Back of a robot's control cabinet, where mains and air come in. Positions are (across, up) in mm from the centre line at floor level, seen from behind.

- Fits between side walls 387 mm apart, from a deck at 120 up to a roof sheet at 1,123.5; never taken out.
- Pressure switch: snaps into a 31 mm square at (−31, 797). Some sites add up to three more beside and below it, at 62 and 60 mm pitch.
- Air regulator: two M4 screws at (±17, 688).
- M20 mains gland at (−163, 218); up to two more cable entries above it later.
- M20 air inlet (96, 478), M12 sensor socket (149, 212), M6 earth stud (149, 262).
- Rating plate screws, 2.9 mm, at (±81.5, 927 ± 54).
- A fitter's hand must get in low down, behind a 230 × 250 mm cover centred at (0, 286).
- Dusty, dry; 200 a year.

Most of the work on this part is cutting holes, so it is a flat laser-cut sheet of 1.5 mm DC01. It stays unbent, because the side walls and roof it is welded to hold it flat.

The extra switches and glands are wanted only on some sites. Open holes would let dust in, and plugs are more parts to buy. Each spare opening is therefore a knock-out: a 1.5 mm slot all round, with the slug held by two tabs 2 mm wide. There are three square ones and two round ones of 26 mm. Their slots still leave about a fifth of each opening's area free to dust, which is the price of having no plugs. A fitter knocks out what he needs.

The hand opening is 182 × 202 mm with 5 mm corners. That leaves a 24 mm rim under the cover, with four 5.4 mm holes for press-in M4 nuts.

Gland and air inlet get 20.5 mm holes, the sensor socket 12.3 and the earth stud 6.6. The rating plate's holes are 2.3 mm, so its screws cut their own thread.

The part in CadQuery (millimetres):

```python
"""Rear wall."""

import cadquery as cq

DECK_Z = 120
SKIN = 1.5
CAB_W = 390
CAB_TOP = 1125
SIDE = CAB_W / 2
RATING_W, RATING_H, RATING_Z = 175, 120, 927
HATCH_W, HATCH_H, HATCH_Z, HATCH_RIM = 230, 250, 286, 12
GAUGE_POINTS, GAUGE_CUT = [(-31, 797), (31, 797), (-31, 737), (31, 737)], 31  # on the rear wall, seen from behind
GLAND_POINTS = [(-163, 218), (-163, 276), (-163, 338)]
AIR_Z = 663
AIR_INLET = (96, 478)
EARTH_STUD = (149, 262)
SENSOR_PLUG = (149, 212)
CLEAR = {3: 3.4, 4: 4.5, 5: 5.5, 6: 6.6, 8: 9, 10: 11, 12: 13.5}
CLINCH_HOLE = {4: 5.4, 5: 6.4}


def corners(x, y):
    return [(x, y), (-x, y), (-x, -y), (x, -y)]


def around(centre, points):
    return [(centre[0] + x, centre[1] + y) for x, y in points]


HATCH_POINTS = corners(HATCH_W / 2 - HATCH_RIM, HATCH_H / 2 - HATCH_RIM)
RATING_POINTS = corners(RATING_W / 2 - 6, RATING_H / 2 - 6)
AIR_POINTS = [(17, 25), (-17, 25)]


def make_rear_wall():
    """Seen from behind, y up from the floor; spare openings are knock-outs that hang on small tabs."""
    hatch = (
        cq.Workplane("XY")
        .box(HATCH_W - 4 * HATCH_RIM, HATCH_H - 4 * HATCH_RIM, SKIN)
        .edges("|Z")
        .fillet(5)
        .translate((0, HATCH_Z, -SKIN / 2))
    )
    gauge_slits = (
        cq.Workplane("XY")
        .pushPoints(GAUGE_POINTS[1:])
        .rect(GAUGE_CUT, GAUGE_CUT)
        .rect(GAUGE_CUT - 2 * SKIN, GAUGE_CUT - 2 * SKIN)
        .extrude(-SKIN)
        .cut(cq.Workplane("XY").pushPoints(GAUGE_POINTS[1:]).rect(GAUGE_CUT + 1, 2).extrude(-SKIN))
    )
    gland_slits = (
        cq.Workplane("XY")
        .pushPoints(GLAND_POINTS[1:])
        .circle(13)
        .circle(13 - SKIN)
        .extrude(-SKIN)
        .cut(cq.Workplane("XY").pushPoints(GLAND_POINTS[1:]).rect(27, 2).extrude(-SKIN))
    )
    piece = (
        cq.Workplane("XY")
        .box(2 * (SIDE - SKIN), CAB_TOP - SKIN - DECK_Z, SKIN, centered=(True, False, False))
        .translate((0, DECK_Z, -SKIN))
        .cut(hatch)
        .cut(gauge_slits)
        .cut(gland_slits)
        .pushPoints(GAUGE_POINTS[:1])
        .rect(GAUGE_CUT, GAUGE_CUT)
        .cutBlind(-SKIN)
    )
    for points, d in (
        ([GLAND_POINTS[0], AIR_INLET], 20.5),
        ([SENSOR_PLUG], 12.3),
        ([EARTH_STUD], CLEAR[6]),
        (around((0, HATCH_Z), HATCH_POINTS), CLINCH_HOLE[4]),
        (around((0, RATING_Z), RATING_POINTS), 2.3),
        (around((0, AIR_Z), AIR_POINTS), CLEAR[4]),
    ):
        piece = piece.pushPoints(points).circle(d / 2).cutBlind(-SKIN)
    return piece


result = make_rear_wall()
```
